A plastic instrument case has to sit on a plywood boat deck and lift off with its contents undisturbed, without anyone opening it. Your part joins the two. All sizes are from the case's centre, x forward and y to port.

Four M6 screws come up through the part and the case's floor at x ±170, y ±140 mm; the deck is relieved for their heads. Four M6 nuts wait in the deck at x ±285, y ±140 mm. The case's rim overhangs to x ±258 mm, so those nuts' bolts can be reached from above.

The deck ends at y ±220 mm. A cable duct lies to starboard with its inner edge at y −160 mm, and reaches forward as far as x −270 mm. Full, the case weighs 14 kg; allow for 3 g upward in a rough tow or a dropped trailer. Wet, salty deck. Ten needed a year.

The case's own screws lie under it, and the deck bolts must lie outside it. A flat plate with four ears reaches both and needs no bend. It is laser-cut from 4.76 mm 5052 sheet and anodised against the salt.

The body is 380 × 400 mm, inside the deck's edges. Each ear runs out to its bolt at x ±285 mm. It is 30 mm wide, so its outer side ends at y ±155 mm and clears the duct by 5 mm.

The ears set the thickness. At 3 g the case pulls with 412 N, or 103 N on each ear. Over the 95 mm from bolt to body that bends it to 103 × 95 / (30 × 4.76² / 6) = 86 MPa, about half of the sheet's yield. Downward the deck supports the plate.

The middle carries little, so a 300 × 240 mm window saves about 0.9 kg. The frame left is 40 mm wide at the ends and 80 mm at the sides, where the screws pass.

The model, in build123d:

```python
"""Large case plate."""

from build123d import *

SIDES = (-1, 1)  # starboard, port
CLEAR = {3: 3.4, 4: 4.5, 5: 5.5, 6: 6.6, 8: 8.5, 10: 10.5}  # clearance holes
LARGE_PLATE = ((380, 400), (300, 240), (570, 280))
PLATE_EAR = 30
TRAY_T = 4.76
BOARD_MOUNTS = [(x, y) for y in (-140, 140) for x in (-170, 170)]


def pad(face, plane, start, end, mode=Mode.ADD):
    """Extrudes a sketch on a plane between two offsets."""
    extrude(plane.offset(start) * face, end - start, dir=plane.z_dir, mode=mode)


def grid(size):
    return [(x * size[0] / 2, y * size[1] / 2) for x in SIDES for y in SIDES]


def plate_outline(plate, mounts):
    size, window, bolts = plate
    with BuildSketch() as plan:
        RectangleRounded(*size, 15)
        with GridLocations(0, bolts[1], 1, 2):
            SlotCenterToCenter(bolts[0], PLATE_EAR)
        RectangleRounded(*window, 15, mode=Mode.SUBTRACT)
        with Locations(*mounts, *grid(bolts)):
            Circle(CLEAR[6] / 2, mode=Mode.SUBTRACT)
    return plan.face()


plate = LARGE_PLATE
mounts = BOARD_MOUNTS

with BuildPart() as base:
    pad(plate_outline(plate, mounts), Plane.XY, 0, TRAY_T)

result = base.part
```
